The pivot carries a switch handle's torque through an enclosure wall, and an interlock slide must be able to lock it at OFF.

Heights are from the wall's outer face. The wall is 1.5 mm thick with a 30.4 mm hole. Above it come a loose 0.8 mm washer and then the handle's plate, held by two M5 screws 20 mm apart on the pointer line. The drive arm's top face lies at −5.7, held by two M5 screws 20 mm apart across that line.

The slide, 2 mm thick, lies at −1.8 to −3.8 round the pivot. Its opening is 38.6 mm across, narrowing to a slot 31.8 mm wide. Its guides leave it 0.15 mm of play to each side. At OFF the slot must be able to pass over the pivot and then hold it within 3°. At OFF the pointer is 15° clockwise, from above, of the square to the slide's travel; ON is 30° anticlockwise from there. Torque is 12 Nm. Indoor use; 2,000 needed yearly.

A round part with a neck and a shoulder is a lathe job, so it is turned from free-cutting steel, with the flats milled and four M5 holes drilled and tapped through it. Zinc plating follows.

The neck is 30 mm in diameter and turns in the wall's 30.4 mm hole. It runs from −1.7 to +1, or 2.7 mm, round 2.3 mm of wall and washer. The 0.4 mm left over keeps the pivot free when the screws are tight.

Below the wall it is 38 mm in diameter, too large to pull out through the hole, with two flats 31.5 mm apart. The flats are parallel to the slide's travel at OFF, so the slot passes with 0.15 mm on each side. If it arrives off centre, its edges meet the pivot's round first, and the play of neck and slide lets them centre. Once there, with everything centred, the corners of the flats touch the slot after about 0.8° of turn. The neck can shift 0.2 mm in its hole and the slide 0.15 mm on its guides, but even then the corners touch within 2.8°, inside the 3° allowed. Flats 31 mm apart would leave 0.4 mm on each side, but with the same play their corners would touch only after about 4°. More than 3° from OFF, the pivot is too wide for the slot.

The model, in build123d:

```python
"""Pivot."""

from math import cos, radians, sin
from build123d import *

OFF = -15
PIVOT_D, PIVOT_NECK, PIVOT_FLATS, PIVOT_SCREWS = 38, 30, 31.5, [(-10, 0), (10, 0)]
PIVOT_TOP, PIVOT_SHOULDER, PIVOT_FOOT, ARM_SCREWS = 1, -1.7, -5.7, [(0, -10), (0, 10)]


def turned(point, angle, about=(0, 0)):
    c, s = cos(radians(angle)), sin(radians(angle))
    return about[0] + point[0] * c - point[1] * s, about[1] + point[0] * s + point[1] * c


SUBTRACT = Mode.SUBTRACT


def circles(d, *places, mode=SUBTRACT):
    with Locations(*places):
        Circle(d / 2, mode=mode)


def at_z(z):
    return Plane.XY.offset(z)


def rounds(plane, d, length, *places, taper=0, mode=Mode.ADD):
    with BuildSketch(plane) as sketch:
        circles(d, *places or [(0, 0)], mode=Mode.ADD)
    extrude(sketch.sketch, length, taper=taper, mode=mode)


def holes(plane, d, depth, *places):
    rounds(plane, d, depth, *places, mode=SUBTRACT)


with BuildPart() as pivot:
    with BuildSketch(at_z(PIVOT_FOOT)):
        Circle(PIVOT_D / 2)
        Rectangle(PIVOT_FLATS, PIVOT_D + 1, mode=Mode.INTERSECT)  # in line with the slide at OFF
    extrude(amount=PIVOT_SHOULDER - PIVOT_FOOT)
    rounds(at_z(PIVOT_SHOULDER), PIVOT_NECK, PIVOT_TOP - PIVOT_SHOULDER)
    holes(at_z(PIVOT_FOOT), 5, PIVOT_TOP - PIVOT_FOOT, *[turned(p, OFF) for p in PIVOT_SCREWS + ARM_SCREWS])  # M5

result = pivot.part
```
